- Job: holds and meters 1 mL of liquid in a disposable dispenser tip. Heights are from the outlet face.
- Dispenser: seats a round flange 24 mm across, 4 mm high, top at 96; catches hold its rim from below.
- Polyethylene piston, when home: nose 0.6 mm across at 1.0, 1.3 at 2.0, 2.3 at 28.2. A flat 3.4 mm shoulder must land at 28.2. The sealing lip, 5.13 mm across, has its edge at 28.3 and needs 0.08 mm of squeeze. Wings widen from 4.2 mm at 88.4 to 7.7 at 90, and stay so to 95.2.
- Motion: the lip rises 50 mm, giving 20 µL per millimetre within 1%.
- Loads: 60 N down on the landing face; 2 bar inside.
- Must enter a 6 mm opening 20 mm deep.
- The user must see and judge the contents.
- Water, ethanol, 4 to 40 °C.
- 2,000,000 a year.

20 µL per millimetre needs a 5.05 mm bore, which also gives the lip its squeeze. Equal steps allow no draft there, so a polished pin forms it. I injection mould the barrel in medical polypropylene: translucent, and sound in water and ethanol.

The bore ends in a flat floor at 28.2 for the piston's shoulder. Below it the passage follows the nose with 0.1 mm to spare, down to a 0.6 mm outlet. Outside, the nozzle is at most 5.2 mm across, so it enters the 6 mm opening. At the top, a cone from 8.1 mm leads the lip in.

The flange is a 1.1 mm plate with a skirt about 1 mm thick, because a solid 4 mm disc would sink. Four gussets carry the 60 N from its rim to the tube.

Six inked grooves, 10 mm apart, mark every 0.2 mL. At 0.1 mm deep, with sloped sides, they come out of the mould without a slide.

The part in CadQuery (millimetres):

```python
"""Barrel."""

from math import radians, tan
import cadquery as cq

DRAFT = tan(radians(1))
ROOT_R = 0.3  # inside corners
STROKE = 50
BORE_D = 5.05
ZERO_Z = 28.3  # the lowest tick, and the lip's edge when home
TIP_D, TIP_H = 1.2, 1.6
NOZZLE_END_D, NOZZLE_TOP_D = 2.8, 5.2
TUBE_D = 6.8
SHOULDER_Z, SHOULDER_R = 27.5, 0.7
OUTLET_D, OUTLET_H = 0.6, 0.6
THROAT_END_D, THROAT_TOP_D, THROAT_Z = 1.5, 2.5, 1.8  # inside of the nozzle
END_GAP, FLOOR_R = 0.1, 0.15  # the bore's floor stops the piston with the lip this far clear of it
CONE_Z, CONE_H = 87.4, 1.4
MOUTH_D = 9.5
FLANGE_D, FLANGE_H, FLANGE_TOP = 24, 4, 96
FLANGE_R, SKIRT_R = 0.6, 0.3
GUSSET_T, GUSSET_Z, GUSSET_ANGLE = 1, 84, 35
PLATE_T, SKIRT_T = 1.1, 1  # the flange is hollow underneath
MOUTH_BORE_D, MOUTH_LEAD = 8.1, 0.5
FUNNEL_Z, FUNNEL_H = 87.6, 1.6  # inner cone: lead-in for the lip
TICKS, TICK_W = 6, 0.4
TICK_V, TICK_R = 0.12, 0.12  # a flat V, 0.1 deep with its root rounded, that needs no slide in the mould
SCALE_FROM, SCALE_TO = -27, 19  # degrees round the tube from the front gusset
LIP_Z = ZERO_Z
FLOOR_Z = LIP_Z - END_GAP
PLATE_Z = FLANGE_TOP - PLATE_T
SKIRT_Z = FLANGE_TOP - FLANGE_H
SKIRT_IN = FLANGE_D / 2 - SKIRT_T


def corner(r, z):
    """The corner of a sketch that lies nearest to (r, z)."""
    return cq.selectors.NearestToPointSelector((r, z, 0))


def make_bore():
    """The room inside the barrel. The metering length has no draft, so that all steps are equal."""
    section = (
        cq.Sketch()
        .polygon([
            (0, 0), (OUTLET_D / 2, 0), (OUTLET_D / 2, OUTLET_H),
            (THROAT_END_D / 2, THROAT_Z), (THROAT_TOP_D / 2, FLOOR_Z),
            (BORE_D / 2, FLOOR_Z), (BORE_D / 2, FUNNEL_Z), (MOUTH_BORE_D / 2, FUNNEL_Z + FUNNEL_H),
            (MOUTH_BORE_D / 2 + DRAFT * (FLANGE_TOP - FUNNEL_Z - FUNNEL_H), FLANGE_TOP - MOUTH_LEAD),
            (MOUTH_BORE_D / 2 + MOUTH_LEAD, FLANGE_TOP), (0, FLANGE_TOP), (0, 0),
        ])
        .vertices(corner(BORE_D / 2, FUNNEL_Z)).fillet(ROOT_R).reset()
        .vertices(corner(BORE_D / 2, FLOOR_Z)).fillet(FLOOR_R).reset()
    )
    return cq.Workplane("XZ").placeSketch(section).revolve(360, (0, 0, 0), (0, 1, 0))


def make_gussets():
    """Drafted ribs from the tube up into the hollow of the flange."""
    height = PLATE_Z - GUSSET_Z
    top = GUSSET_T / 2 + DRAFT * height / 4
    bottom = top - height * tan(radians(0.5))
    rib = (
        cq.Workplane("YZ")
        .polyline([(-bottom, GUSSET_Z), (bottom, GUSSET_Z), (top, PLATE_Z), (-top, PLATE_Z)])
        .close()
        .extrude(FLANGE_D / 2, both=True)
    )
    cone = cq.Solid.makeCone(
        TUBE_D / 2, TUBE_D / 2 + height * tan(radians(GUSSET_ANGLE)), height, cq.Vector(0, 0, GUSSET_Z)
    )
    return rib.union(rib.rotate((0, 0, 0), (0, 0, 1), 90)).intersect(cq.Workplane(obj=cone))


def make_graduation():
    """The room of the ticks and their spine."""
    line = (
        cq.Sketch()
        .polygon([(-TICK_V, 0), (TICK_V, -TICK_W), (TICK_V, TICK_W), (-TICK_V, 0)])
        .vertices(corner(-TICK_V, 0)).fillet(TICK_R).reset()
    )
    lines = [
        line.moved(cq.Location(cq.Vector(TUBE_D / 2, ZERO_Z + i * STROKE / (TICKS - 1), 0)))
        for i in range(TICKS)
    ]
    ticks = cq.Workplane("XZ").placeSketch(*lines).revolve(SCALE_TO - SCALE_FROM, (0, 0, 0), (0, 1, 0))
    spine = (
        cq.Workplane("XY", origin=(0, 0, ZERO_Z - TICK_W / 2))
        .placeSketch(line.moved(cq.Location(cq.Vector(TUBE_D / 2, 0, 0))))
        .extrude(STROKE + TICK_W)
    )
    return ticks.union(spine).rotate((0, 0, 0), (0, 0, 1), SCALE_FROM - 90)


nozzle = [(0, 0), (TIP_D / 2, 0), (NOZZLE_END_D / 2, TIP_H), (NOZZLE_TOP_D / 2, SHOULDER_Z)]
tube = [(TUBE_D / 2, SHOULDER_Z), (TUBE_D / 2, CONE_Z)]
mouth = [(MOUTH_D / 2, CONE_Z + CONE_H), (MOUTH_D / 2 + DRAFT * (PLATE_Z - CONE_Z - CONE_H), PLATE_Z)]
flange = [(SKIRT_IN - DRAFT * (PLATE_Z - SKIRT_Z), PLATE_Z), (SKIRT_IN, SKIRT_Z),
          (FLANGE_D / 2 - DRAFT * FLANGE_H, SKIRT_Z), (FLANGE_D / 2, FLANGE_TOP), (0, FLANGE_TOP)]

section = (
    cq.Sketch()
    .polygon([*nozzle, *tube, *mouth, *flange, nozzle[0]])
    .vertices(corner(TUBE_D / 2, SHOULDER_Z)).fillet(SHOULDER_R).reset()
    .vertices(corner(FLANGE_D / 2, FLANGE_TOP)).fillet(FLANGE_R).reset()
    .vertices(corner(FLANGE_D / 2, SKIRT_Z)).fillet(SKIRT_R).reset()
    .vertices(corner(MOUTH_D / 2, PLATE_Z)).fillet(ROOT_R).reset()
    .vertices(corner(SKIRT_IN, PLATE_Z)).fillet(ROOT_R).reset()
)

barrel = (
    cq.Workplane("XZ")
    .placeSketch(section)
    .revolve(360, (0, 0, 0), (0, 1, 0))
    .union(make_gussets())
    .cut(make_bore())
    .cut(make_graduation())
)

result = barrel
```
